Three times on each robot arm, 6,000 times a year, a vacuum hose has to be guided while it slides to and fro with the joints. The hose is 42 mm over a spiral rib of 12 mm pitch. Each clip stands on a flat metal bracket with two M4 threads, 30 mm apart in line with the hose. The hose must run clear of the bracket and of any screw heads, enter from either direction at a slant without its rib catching, and may drag on the clip with 50 N.

A closed eye cannot lose the hose, and the hose is threaded through before its end fitting goes on. The eye is about 45 mm wide, some 3 mm more than the hose, and flares toward both mouths so that the rib slides in. It is 14 mm long, more than the rib's 12 mm pitch, so some rib always lies inside. The root under the eye ends 6 mm above the bracket, below the flare all the way: at 7 mm it would come up through it and leave a step 0.6 mm high and some 10 mm wide, 1 mm inside each mouth, where the rib can catch.

The eye's centre stands 30 mm above the bracket. That puts the centred hose's underside at 9 mm, but the eye lets the hose sink to 7.3 mm. Cap heads would end at 8 mm, 0.7 mm above that, and the hose would rub and catch on them. So the screws have countersunk heads (ISO 10642), flush with the foot's top at 4 mm, in countersinks cut after moulding. Button heads would not do: they end at 6.2 mm, and a hose that leans 5° toward the bracket comes down to 6 mm there. Over the flush heads and the foot's end the same hose keeps about 1.5 mm of air. The two screws sit ahead of and behind the eye, where a driver reaches them before the hose is in. A drag of 50 N at the top of the eye, 53 mm up, asks no more than 90 N of a screw, which is little for an M4.

PA6 is tough and slides well on the hose. The ring's wall is 3.4 mm in the middle and 2 mm at the mouths, the foot is 4 mm, and a hollow under the eye keeps the thick root from sinking. The mould parts across the eye, and a slide forms the sole with its holes.

The model, in FreeCAD:

```python
"""Hose clip. Its eye is flared both ways."""

import math
import FreeCAD as App
import Part
from FreeCAD import Vector

DRAFT = 0.02
CLEAR = {3: 3.4, 4: 4.5, 5: 5.5, 6: 6.6, 8: 9, 10: 11, 12: 13.5}
FLUSH_HEAD = {4: (8.96, 2.5)}  # ISO 10642: head, key
HOSE_D = 42


def oblong(u0, u1, v0, v1, r):
    return [(u1 - r, v0 + r, r), (u1 - r, v1 - r, r), (u0 + r, v1 - r, r), (u0 + r, v0 + r, r)]


def arcs(circles, inset=0):
    """Start, middle and end of the band's arc on each circle."""
    leave = [math.atan2(b[1] - a[1], b[0] - a[0]) - math.acos((a[2] - b[2]) / math.dist(a[:2], b[:2])) for a, b in zip(circles, circles[1:] + circles[:1])]
    spans = [(leave[k - 1], (leave[k] - leave[k - 1]) % math.tau) for k in range(len(circles))]
    return [[(u + (r - inset) * math.cos(t + f * span), v + (r - inset) * math.sin(t + f * span)) for f in (0, 0.5, 1)] for (u, v, r), (t, span) in zip(circles, spans)]


def outline(circles, at=0, inset=0):
    bends = [[Vector(u, v, at) for u, v in bend] for bend in arcs(circles, inset)]
    edges = []
    for bend, following in zip(bends, bends[1:] + bends[:1]):
        edges.append(Part.Arc(*bend).toShape())
        edges.append(Part.LineSegment(bend[2], following[0]).toShape())
    return Part.Wire(edges)


def drafted(circles, levels):
    """An outline carried through (height, inset) levels."""
    return Part.makeLoft([outline(circles, at, inset) for at, inset in levels], True, True)


def parted(start, parting, end, inset=0, draft=DRAFT):
    """Levels with draft both ways from a parting."""
    return [(at, inset + draft * abs(at - parting)) for at in (start, parting, end)]


CLIP_FOOT, CLIP_RISE, CLIP_SPAN, CLIP_HALF, CLIP_WALL, HOSE_PLAY = 4, 30, 30, 7, 3.6, 3
m, points = 4, [(CLIP_SPAN / 2, 0), (-CLIP_SPAN / 2, 0)]
CLIP_HOLLOW = oblong(-4, 4, -6, 6, 1.5), [(0, 0), (CLIP_FOOT + 0.5, 0.2)]

r, long = (HOSE_D + HOSE_PLAY) / 2, CLIP_SPAN / 2 + 7

# foot, with its top sloping to both ends
foot = Part.Face(outline([(CLIP_SPAN / 2, 0, 7), (0, 0, 10), (-CLIP_SPAN / 2, 0, 7), (0, 0, 10)])).extrude(Vector(0, 0, CLIP_FOOT + 1))
side = [(-long, 0), (long, 0), *[(x, CLIP_FOOT + (CLIP_SPAN / 2 - abs(x)) * DRAFT / 2) for x in (long, 0, -long)]]
side = [Vector(x, -12, z) for x, z in side]
foot = foot.common(Part.Face(Part.makePolygon(side + side[:1])).extrude(Vector(0, 24, 0)))

# eye, with the crest of its flare rounded
bend, slope = 10, math.atan2(1.4, CLIP_HALF)
crest = r + bend / math.cos(slope) - bend
tangent, reach = r + bend * math.tan(slope) * math.sin(slope), bend * math.sin(slope)
start, end = Vector(-reach, tangent, CLIP_RISE), Vector(reach, tangent, CLIP_RISE)
rim = Part.makePolygon([
    end,
    Vector(CLIP_HALF, r + 1.4, CLIP_RISE),
    Vector(CLIP_HALF, r + CLIP_WALL - 0.2, CLIP_RISE),
    Vector(0, r + CLIP_WALL, CLIP_RISE),
    Vector(-CLIP_HALF, r + CLIP_WALL - 0.2, CLIP_RISE),
    Vector(-CLIP_HALF, r + 1.4, CLIP_RISE),
    start,
])
profile = Part.Wire([Part.Arc(start, Vector(0, crest, CLIP_RISE), end).toShape()] + rim.Edges)
eye = Part.Face(profile).revolve(Vector(0, 0, CLIP_RISE), Vector(1, 0, 0), 360)

root = drafted(oblong(-8.5, 8.5, 2, CLIP_FOOT + 2, 0.5), parted(1 - CLIP_HALF, 0, CLIP_HALF - 1))  # root, which stays below the flare
root.Placement = App.Placement(Vector(0, 0, 0), App.Rotation(Vector(1, 1, 1), 120))  # height along x

clip = foot.fuse(eye).fuse(root).removeSplitter()
clip = clip.cut(drafted(*CLIP_HOLLOW))
sink = FLUSH_HEAD[m][0] / 2
for x, y in points:
    clip = clip.cut(Part.makeCylinder(CLEAR[m] / 2, CLIP_FOOT + 1, Vector(x, y, 0)))
    # countersinks of 90 degrees, cut after moulding
    clip = clip.cut(Part.makeCone(0, sink + 1, sink + 1, Vector(x, y, CLIP_FOOT - sink)))

result = clip.removeSplitter()
Part.show(result)
```
